A motor controller sits in a sealed aluminium housing, with no air flow, and its power transistors must lose their heat through the board's back into the casting above. I need the piece that bridges that gap.

All positions are from the housing's centre. Board and casting are parallel, 3 mm apart once the board is screwed down. The transistors lie on a radius of 35.5 mm, within 55° either side of 0°. Round cast bosses, up to 8 mm in diameter, cross the gap at 39 mm radius, at 60°, 180° and 300°. At 0° a cast column begins at 43.7 mm radius, and a slot with motor leads reaches out to 29.6 mm; its rounded ends, about 13° to either side, reach 30.3 mm.

Phase current is 25 A continuous and 45 A for seconds. The piece must insulate, take up casting tolerance and survive vibration. It is fitted overhead by hand. Yearly quantity: 900.

The gap varies with the casting, and the board must not be bent, so the bridge has to be soft, insulating and heat-conducting. Filled silicone sheet is all three, and a steel-rule die cuts it.

The sheet is 3.5 mm thick and is squeezed to 3 mm, about 14%, which keeps both faces in contact. The pad is an arc 12 mm wide, from 31 to 43 mm radius, over 110°. It covers the transistors' circle with 4.5 mm to spare inside and 7.5 mm outside, though at 55° the eyes' holes come within 0.7 mm of that circle. Before it is squeezed, it keeps 0.7 mm from the lead slot and from the column. Squeezing spreads each edge by about 1 mm, so it may then touch the column or lap the slot's rim; as it is soft and insulating, this does no harm.

Each end grows into a 15 mm eye with an 8.2 mm hole, which slips over a boss. The two eyes place the pad and keep it from shifting while the board is offered up, and later under vibration. They are loose on the bosses and do not hold it up, so the sheet must have tacky faces, and the pad is pressed against the casting first.

The pad is symmetrical, so either face may go up. But the three bosses are evenly spaced, and it fits over any two of them: on a wrong pair it leaves the transistors with no path for their heat. It belongs on the bosses at 60° and 300°, with its arc round the lead slot, and the fitter must check this before the board goes on.

The part in CadQuery (millimetres):

```python
"""Thermal pad. Leads the transistors' heat from the back of the motor board into the casting."""

import math
import cadquery as cq

THERMAL_PAD_T = 3.5  # squeezed to 3
ESC_BOSSES = [(39, a) for a in (60, 180, 300)]
BRIDGE_R = 35.5


def polar(radius, angle):
    return radius * math.cos(math.radians(angle)), radius * math.sin(math.radians(angle))


row_r = BRIDGE_R + 1.5
inner_r, outer_r = row_r - 6, row_r + 6
bosses = [polar(*boss) for boss in ESC_BOSSES[::2]]

pad = (
    cq.Workplane("XY")
    .moveTo(*polar(outer_r, -55))
    .threePointArc((outer_r, 0), polar(outer_r, 55))
    .tangentArcPoint(polar(inner_r, 55), relative=False)
    .threePointArc((inner_r, 0), polar(inner_r, -55))
    .tangentArcPoint(polar(outer_r, -55), relative=False)
    .close()
    .extrude(THERMAL_PAD_T)
    .pushPoints(bosses)
    .circle(7.5)
    .extrude(THERMAL_PAD_T)
    .pushPoints(bosses)
    .circle(4.1)
    .cutBlind(THERMAL_PAD_T)
)

result = pad
```
